Cover over a cable trough and a slewing ring's teeth; it also carries the trough. Datum: swivel axis, top of the carriage plate.

- The carriage plate is 580 across, with an ear toward +x out to radius 450, and has six M8 threads on a 554 circle. Inside that, screw heads reach radius 259.
- The trough is 1,000 across. It hangs from four M10 screws, 380 either way in x and y; about 20 kg. On one lid in four, the screw at x -380, y -380 also holds a floor scanner on a long hanger, 4 kg more.
- A guide rod's flange of 160 stands 2 proud at x 330, with screw heads on it.
- An encoder with a 66 square foot sits on the carriage at x 359.5, y -173.
- Its cable needs a clip with an M6 screw at x 0, y -330.
- At -x a frame web stands 520 away, with clipped cables 20 thick on it that slide past as the vehicle lifts. At +x a wall stands 522 away. Along y, cross webs stand 510 away.
- Dust and splash. 80 a year.

One flat sheet does both jobs. It is laser-cut from 6 mm S235: the hangers pull some 260 outside the screw circle, and 50 N there bend it by only 7 MPa over 300 of width, or 90 N under the scanner by 13. The 6 also takes the clip's thread.

The outline is the trough's 1,000 circle joined with a rounded square of 814, whose corners reach the hangers. At -x a full circle would leave 20 to the web, exactly what the cables fill. So that side is cut flat at 470, which gives them 50. Along y the circle keeps 10 to the cross webs.

The 530 centre hole clears the ring's screw heads by 6. A 170 hole for the guide rod's flange runs into it. The encoder gets 110, which passes its square foot with the lid in place. Everything else stays closed, to keep grit off teeth and chains. Centred on the encoder, its hole would reach radius 454, 4 past the carriage's ear, and leave a slit into the trough. So the hole's centre lies 6 further inward, at x 354, y -170.5, and its edge ends 2 inside the ear's; the foot still passes. Zinc plating suits the damp.

The model, in build123d:

```python
"""Trough lid. It lies on the carriage, covers chains and ring teeth, and carries the trough; the flat passes the cables on the long web."""

import math
from build123d import *

RING_N = 112
ENCODER_R, ENCODER_TURN = 399, 20 * 360 / RING_N  # the centre distance of the pinion and the shifted ring
TRAY_T = 6
TROUGH_D = 1000
TROUGH_LID_HOLE, TROUGH_LID_PCD, TROUGH_LID_SCREWS, TROUGH_LID_FLAT = 530, 554, 6, 470
HANGER_AT = 380
HANGER_W = 30
HANGER_LAND = 12
ENCODER_CLIP_Y = -330
GUIDE_X = 330
GUIDE_FLANGE_D = 160
CLEAR = {3: 3.4, 4: 4.5, 5: 5.5, 6: 6.6, 8: 9, 10: 11, 12: 13.5, 16: 17.5, 20: 22}
SIGNS = (-1, 1)


def polar(radius, angle):
    return radius * math.cos(math.radians(angle)), radius * math.sin(math.radians(angle))


def bolt_circle(pcd, count):
    """Holes that straddle the axes."""
    return [polar(pcd / 2, (k + 0.5) * 360 / count) for k in range(count)]


def corners(width, height, at=(0, 0)):
    return [(at[0] + i * width / 2, at[1] + j * height / 2) for i in SIGNS for j in SIGNS]


HANGER_SPOTS = corners(2 * HANGER_AT, 2 * HANGER_AT)
ENCODER_HOLE_AT = polar(ENCODER_R - 6, ENCODER_TURN - 90)  # 6 inward of the encoder, so that the carriage's ear shuts the hole from below

with BuildPart() as cover:
    with BuildSketch():
        Circle(TROUGH_D / 2)
        RectangleRounded(2 * (HANGER_AT + HANGER_LAND) + HANGER_W, 2 * (HANGER_AT + HANGER_LAND) + HANGER_W, 20)
        split(bisect_by=Plane.YZ.offset(-TROUGH_LID_FLAT))
        Circle(TROUGH_LID_HOLE / 2, mode=Mode.SUBTRACT)
        for d, spots in ((GUIDE_FLANGE_D + 10, [(GUIDE_X, 0)]), (110, [ENCODER_HOLE_AT]), (CLEAR[10], HANGER_SPOTS), (CLEAR[8], bolt_circle(TROUGH_LID_PCD, TROUGH_LID_SCREWS))):
            with Locations(*spots):
                Circle(d / 2, mode=Mode.SUBTRACT)
    extrude(amount=TRAY_T)
    with Locations((0, ENCODER_CLIP_Y)):
        Hole(6 / 2)

result = cover.part
```
